- Fixed axle for the two side rollers on one face of a band saw's blade. An adjustable pin opposite sets the gap, so this one is the reference.
- Datum: underside of the guide head, 18 mm thick, with a 10 mm bore.
- Above the head: an M10 × 1 nut, 5 mm high. The pin must be held still while this is tightened.
- Below: two sealed 608 bearings (8 × 22 × 7 mm, inner ring 12.5 mm outside), stacked from 1.5 to 15.5 mm down and kept on by an 8 mm circlip. Only their inner rings may be touched.
- The blade's tooth tips are 20.5 mm down; the pin must end above them.
- Load: the twist of the tensioned blade puts 2 Nm on rollers 7 mm apart, so 290 N on one of them.
- Coolant and fine chips.
- Two per saw, 3,000 a year.

This pin sets where the blade runs, so it has to sit tightly in the head and carry both bearings on one axis. It is turned from C45.

A 16 mm collar, 1 mm thick, is drawn against the head's underside by the nut. Below it a 12 mm shoulder, 0.5 mm high, touches only the bearing's inner ring and keeps the collar off the outer one. In the head the pin measures 9.95 mm, a play of 0.05.

The 8 mm journal ends in a circlip groove and stops 17.5 mm below the head, 3 mm above the tooth tips. The worst load is 290 N on the lower roller, 10.5 mm below the shoulder. It bends the journal to 61 MPa (290 × 10.5 / 50.3 mm³), far below what C45 bears.

The thread runs on past the nut and ends in two flats, 7 mm across and 7 long. A spanner on them stops the pin from turning with the nut.

The model, in OpenSCAD:

```openscad
// Roller pin. z points up from the middle of the blade's width; the head's underside lies at z = 11.

$fn = 96;

eps = 0.01;

BEARING_WIDTH = 7;  // 608
GROOVE = [7.6, 0.9];  // DIN 471, for an 8 mm shaft: diameter, width
PLAY = 0.05;
ROLLER_Z = [-4.5, 2.5];
HEAD_Z = [11, 29];
PIN_THREAD = [26, 45];
PIN_FLATS = [7, 38];  // across flats, start

// The profile of a shaft from start through steps [diameter, end], chamfered at both ends.
function stepped(start, steps, ease = 0.5) =
    let (
        n = len(steps),
        first = steps[0][0] / 2,
        last = steps[n - 1][0] / 2,
        z = steps[n - 1][1]
    )
    [
        [0, start], [first - ease, start], [first, start + ease],
        for (i = [0 : n - 2]) each [
            [steps[i][0] / 2, steps[i][1]],
            [steps[i + 1][0] / 2, steps[i][1]]
        ],
        [last, z - ease], [last - ease, z], [0, z]
    ];

// Revolves corners [radius, z] about z.
module turned(profile) {
    rotate_extrude() polygon(profile);
}

module roller_pin() {
    difference() {
        union() {
            // ends in M10x1
            turned(stepped(ROLLER_Z[1] + BEARING_WIDTH, [
                [12, HEAD_Z[0] - 1],
                [16, HEAD_Z[0]],
                [10 - PLAY, PIN_THREAD[0]],
                [10, PIN_THREAD[1]]
            ], ease = 0.3));

            // shaft seat 608
            turned(stepped(ROLLER_Z[0] - 2, [
                [8, ROLLER_Z[0] - GROOVE[1]],
                [GROOVE[0], ROLLER_Z[0]],
                [8, HEAD_Z[0]]
            ], ease = 0.3));
        }

        // spanner flats
        for (a = [0, 180])
            rotate([0, 0, a])
                translate([-6, PIN_FLATS[0] / 2, PIN_FLATS[1]])
                    cube([12, 6 - PIN_FLATS[0] / 2, PIN_THREAD[1] - PIN_FLATS[1] + eps]);
    }
}

roller_pin();
```
